This is the last compound gear in the wheel drive of a small cleaning robot. It takes the drive from a nylon pinion and passes it to a nylon ring gear inside the road wheel. Levels are measured outward from the gear case's inboard face, along this gear's pin.

- Pin: 3 mm steel, fixed only in the case wall, which ends at 2.5. The pin ends at 22.
- Driving pinion: 12 teeth, module 0.8, shift +0.3, at 21.6 mm centres, levels 7 to 12.3. The 34.7 mm wheel on the same shaft turns at levels 3 to 7.
- Ring gear: 60 internal teeth, module 1, shift +0.3, at 24 mm centres, levels 18 to 25.2, where the wheel's web begins.
- The gear cover lies between 11.7 and 15.3, with a 15.7 mm hole round the pin.
- Ratios: 3.5 to 1 in, 5 to 1 out.
- Load: 1.5 N m peak at the ring, which turns at 75 rpm.
- 8,000 a year, greased for life.

The ratios give 42 teeth of module 0.8 and a 12-tooth pinion of module 1. At peak the ring's teeth carry 1.5 / 0.030 = 50 N. The pinion is 7.5 mm long, and 6.8 mm of that meshes.

That force acts far out on a pin held at one end. A journal of about 15.4 mm therefore runs in the cover's hole, close to the pinion. The pinion is 14.6 mm over its tips, so it passes through the same hole.

Acetal runs against nylon at both meshes. The gear is moulded in one piece, so its two sets of teeth stay in line. The journal is cored out to a wall of about 2 mm. Inside it a 7 mm hub reaches down to 0.3 mm from the case wall, and passes the neighbouring wheel with 0.9 mm to spare. The bore is 3.1 mm at its waist and opens slightly to both ends, so that the core pins draw.

The model, in CadQuery:

```python
"""Final gear. z points outward along the pin, and z = 0 is level 7.5, the inboard face of the 42-tooth wheel."""

import math
import cadquery as cq

DRAFT = 1
RIB_DRAFT = 0.6
MODULE, RING_MODULE, SHIFT = 0.8, 1, 0.3
PINION = 12
STEP_WHEEL = 42
LAYERS = ((3, 7), (7.5, 12.3))
WHEEL_LEVEL = 16.2
GEAR_PIN = 3


def polar(radius, angle):
    return radius * math.cos(math.radians(angle)), radius * math.sin(math.radians(angle))


def teeth(count, module, shift=0, phase=0, backlash=0.07, tip=1, root=1.25):
    """Involute teeth of 20 degrees, the first of them centred on the angle phase."""
    pressure, pitch = math.radians(20), module * count / 2
    base, top, bottom = pitch * math.cos(pressure), pitch + module * (tip + shift), pitch - module * (root - shift)
    involute = lambda angle: math.tan(angle) - angle
    half = lambda r: math.degrees((math.pi / 2 + 2 * shift * math.tan(pressure)) / count - backlash / 2 / pitch + involute(pressure) - involute(math.acos(min(1, base / r))))
    flank = (base, (base + top) / 2, top)
    outline = cq.Workplane("XY").moveTo(*polar(bottom, phase - half(base)))
    for k in range(count):
        middle = phase + 360 * k / count
        up, down = [polar(r, middle - half(r)) for r in flank], [polar(r, middle + half(r)) for r in flank[::-1]]
        heel, onward = (polar(bottom, angle) for angle in (middle + half(base), middle + 360 / count - half(base)))
        outline = (
            outline.lineTo(*up[0])
            .threePointArc(up[1], up[2])
            .lineTo(*down[0])
            .threePointArc(down[1], down[2])
            .lineTo(*heel)
            .lineTo(*onward)
        )
    return outline.close()


def cone(diameter, start, end, draft=DRAFT):
    """A round prism, true at the level start, drawn out to end and narrowing by the draft."""
    height = abs(end - start)
    tip = diameter / 2 - height * math.tan(math.radians(draft))
    return cq.Workplane(obj=cq.Solid.makeCone(diameter / 2, tip, height, cq.Vector(0, 0, start), cq.Vector(0, 0, end - start)))


GEAR_FACE = 4
WHEEL_WEB, PINION_FACE = (9, 11.5), 7.5
PINION_TOP = WHEEL_LEVEL + WHEEL_WEB[0] - 0.4 - LAYERS[1][0]

journal, top = PINION_TOP - PINION_FACE, PINION_TOP
gear = (
    teeth(STEP_WHEEL, MODULE, -SHIFT, 180 / STEP_WHEEL)
    .extrude(GEAR_FACE)
    .union(cone(15.45, GEAR_FACE, journal))
    .union(teeth(PINION, RING_MODULE, SHIFT).extrude(PINION_FACE).translate((0, 0, journal)))
    .cut(cone(11.4, 0, journal - 2.2))
    .union(cone(7, journal - 2, LAYERS[0][0] - 0.2 - LAYERS[1][0]))
)
for end in (-5, top):
    gear = gear.cut(cone(GEAR_PIN + 0.1, journal, end, -RIB_DRAFT))

result = gear
```
